This hub carries the bearings of a track wheel between two steel plates. The robot uses twelve, ten in sprung arms and two in the forks of the front idlers, so 1,200 a year. The plates are 8 mm thick and stand 40 mm apart, with 54 mm bored holes in line. Two sealed 6204 bearings (20 × 47 × 14 mm) sit one at each end, their outer faces flush with the outer faces of the plates, 56 mm apart. A spacer tube 26 mm across runs between their inner rings. The idler sees the most: 7 kN radially when the robot reverses at full torque. The bearings have C3 clearance, and their outer rings must not be squeezed by the way the hub is held. Expect mud and hot water.

Bearing and plate hole leave a wall of only 3.5 mm, and that governs the fits. A hub pressed into the plates would pass the squeeze straight to the bearings. So the ends are a slip fit, 53.96 mm in the 54 mm holes, to be bonded with retaining compound. Only the bearing seats, 46.99 mm, have a light press.

Between the plates the hub grows to 59 mm. These 2.5 mm shoulders, 40 mm apart, set the plates' distance. Inside, a 43 mm bore leaves a 2 mm step behind each bearing and clears the 26 mm spacer tube.

Strength is no issue: 3.5 kN on each plate's 54 × 8 mm seat is 8 MPa. The hub is the same from both ends, so it can't be fitted the wrong way round. C45 tube saves most of the boring, and oiled blackening slows rust.

The part in build123d (millimetres):

```python
"""Wheel hub."""

from math import dist
from build123d import *

WHEEL_BEARING = (20, 47, 14, 28.6)
PLATE_T = 8
ARM_GAP = 40
ARM_OUT = ARM_GAP / 2 + PLATE_T
HUB_SPIGOT = 54
HUB_WAIST = 8
PRESS, SLIP = 0.01, 0.02  # on the radius: a full press, of which this hub's bearing seats take half, and a slip fit's play


def broken(profile):
    """The corners of a turned profile; one given as (r, z, c) is chamfered by c."""
    out = []
    for before, p, after in zip(profile[-1:] + profile[:-1], profile, profile[1:] + profile[:1]):
        out += [p] if len(p) == 2 else [tuple(p[i] + (q[i] - p[i]) * p[2] / dist(p[:2], q[:2]) for i in (0, 1)) for q in (before, after)]
    return out


def outline(points):
    """A flat face; a corner given as (x, y, r) is rounded."""
    points = [p for p, q in zip(points, points[1:] + points[:1]) if dist(p[:2], q[:2]) > 1e-6]
    if sum(p[0] * q[1] - p[1] * q[0] for p, q in zip(points, points[1:] + points[:1])) < 0:
        points = points[::-1]
    face = Face(Wire.make_polygon([p[:2] for p in points]))
    for p in points:
        if len(p) == 3 and p[2]:
            face = face.fillet_2d(p[2], [min(face.vertices(), key=lambda v: dist((v.X, v.Y), p[:2]))])
    return face


def turned(profile, at=Location(), mode=Mode.ADD):
    revolve(at * (Plane.XZ * outline(broken(profile))), Axis.Z.located(at), mode=mode)


def both_ends(half):
    """A profile that is the same on both sides of z = 0."""
    return half + [(p[0], -p[1], *p[2:]) for p in half[::-1]]


def hub_profile(bearing, spigot, gap, waist=False, fit=-SLIP):
    # At each end a light press seat (K6) for a C3 bearing, and a spigot that is bonded into its plate, so that the thin wall doesn't pinch the bearing
    seat, floor, end = bearing[1] / 2 - PRESS / 2, ARM_OUT - bearing[2], gap / 2 + PLATE_T
    outside = [(17.5, HUB_WAIST), (spigot / 2 + 2.5, HUB_WAIST, 0.5)] if waist else []
    inside = [(seat - 3, floor - 1), (14, floor - 2)] if waist else []
    return both_ends([*outside, (spigot / 2 + 2.5, gap / 2, 0.3), (spigot / 2 + fit, gap / 2), (spigot / 2 + fit, end, 0.5), (seat, end, 0.5), (seat, floor), (seat - (3 if waist else 2), floor), *inside])


WHEEL_HUB = hub_profile(WHEEL_BEARING, HUB_SPIGOT, ARM_GAP)

with BuildPart() as hub:
    turned(WHEEL_HUB)

result = hub.part
```
